- Seals the upright joint between a gearbox's housing and its end cover, partly below the oil level.
- Both faces are machined iron, and the closed joint is to be 0.5 mm thick.
- Datum: the main shaft axis. The joint's outline is R131 about it and R92.5 about (±42.3, −79.5), joined by tangents. The flat land is at least 16 mm wide.
- Ten M6 screws, 12.5 kN each, at (±59.3, 102.6), (±116.7, 20.6), (±121.9, −72), (±103.5, −130.9) and (±36, −159.5).
- Two 8 mm pins at (47.1, 109.6) and (−22, −159.5).
- Synthetic gear oil, warm; the case is vented, so there is hardly any pressure.
- 1,500 a year.

With almost no pressure inside, what matters is that the sheet is squeezed evenly between the screws. It is NBR-bonded aramid sheet, 0.5 mm thick, which stands warm oil.

The ten screws give 125 kN together. A band 10 mm wide with its ears has about 10,600 mm², so it sees about 12 MPa. Covering the full 16 mm land would drop that to under 9 MPa.

The sheet is as thick as the joint, because 12 MPa hardly closes it. Such sheet gives only about 10% even at 35 MPa, so 0.5 mm closes by less than 0.05 mm. A 0.6 mm sheet would have to give 17%, and would leave the joint over 0.54 mm thick.

The band is narrower than the screws' distance from the edge, so each hole gets a round ear of 9 mm radius. Holes of 7 mm for the screws and 8.5 mm for the pins let the sheet drop on without catching, and leave webs of over 4 mm that survive handling. A steel-rule die cuts outline, opening and holes in one stroke, and it is cheap enough for this volume.

The part in FreeCAD (millimetres):

```python
"""Gasket."""

import math

import FreeCAD as App
import Part
from FreeCAD import Vector

CENTRES, COUNTER_ANGLE = 90, -62  # the countershaft lies in one of the two lower corners
COUNTER = Vector(CENTRES * math.cos(math.radians(COUNTER_ANGLE)), CENTRES * math.sin(math.radians(COUNTER_ANGLE)), 0)
TOP_R, CORNER_R = 131, 92.5  # outline of the joint
BOTTOM = COUNTER.y - CORNER_R
GASKET_T = 0.5  # the cover screws close it by less than 0.05
GASKET_W = 10
GASKET_EAR_R = 9
GASKET_HOLES = (7, 8.5)
SCREW_INSET = 12.5
DOWEL_OFFSET = 14
SIDE_ANGLE = COUNTER_ANGLE + math.degrees(math.acos((TOP_R - CORNER_R) / CENTRES))  # where the straight side leaves both arcs


def polar(r, angle, about=Vector(0, 0, 0)):
    return about + Vector(r * math.cos(math.radians(angle)), r * math.sin(math.radians(angle)), 0)


HALF_PADS = [(polar(TOP_R, 60), 60), (polar(TOP_R, 10), 10), (polar(CORNER_R, 5, COUNTER), SIDE_ANGLE),
             (polar(CORNER_R, -40, COUNTER), -40), (Vector(36, BOTTOM, 0), -90)]
PADS = HALF_PADS + [(Vector(-at.x, at.y, 0), 180 - angle) for at, angle in HALF_PADS]
SCREWS = [polar(-SCREW_INSET, angle, at) for at, angle in PADS]
DOWELS = [polar(DOWEL_OFFSET, PADS[i][1] + 90, SCREWS[i]) for i in (0, -1)]


def arc(centre, r, start, end):
    points = [polar(r, angle, centre) for angle in (start, (start + end) / 2, end)]
    return Part.Arc(*points).toShape()


def outline(inset=0):
    """The egg shape of the case: an arc round the main axis and one round each lower corner."""
    top, corner = TOP_R - inset, CORNER_R - inset
    main = Vector(0, 0, 0)
    other = Vector(-COUNTER.x, COUNTER.y, 0)
    wire = Part.Wire([
        arc(main, top, SIDE_ANGLE, 180 - SIDE_ANGLE),
        Part.makeLine(polar(top, 180 - SIDE_ANGLE), polar(corner, 180 - SIDE_ANGLE, other)),
        arc(other, corner, 180 - SIDE_ANGLE, 270),
        Part.makeLine(polar(corner, 270, other), polar(corner, -90, COUNTER)),
        arc(COUNTER, corner, -90, SIDE_ANGLE),
        Part.makeLine(polar(corner, SIDE_ANGLE, COUNTER), polar(top, SIDE_ANGLE)),
    ])
    return Part.Face(wire)


def gasket():
    up = Vector(0, 0, GASKET_T)
    ears = [Part.makeCylinder(GASKET_EAR_R, GASKET_T, p) for p in SCREWS + DOWELS]
    opening = outline(GASKET_W).extrude(up).cut(ears)
    holes = [Part.makeCylinder(GASKET_HOLES[0] / 2, GASKET_T, p) for p in SCREWS]
    holes += [Part.makeCylinder(GASKET_HOLES[1] / 2, GASKET_T, p) for p in DOWELS]
    return outline().extrude(up).cut(opening).cut(holes).removeSplitter()


result = gasket()
Part.show(result)
```
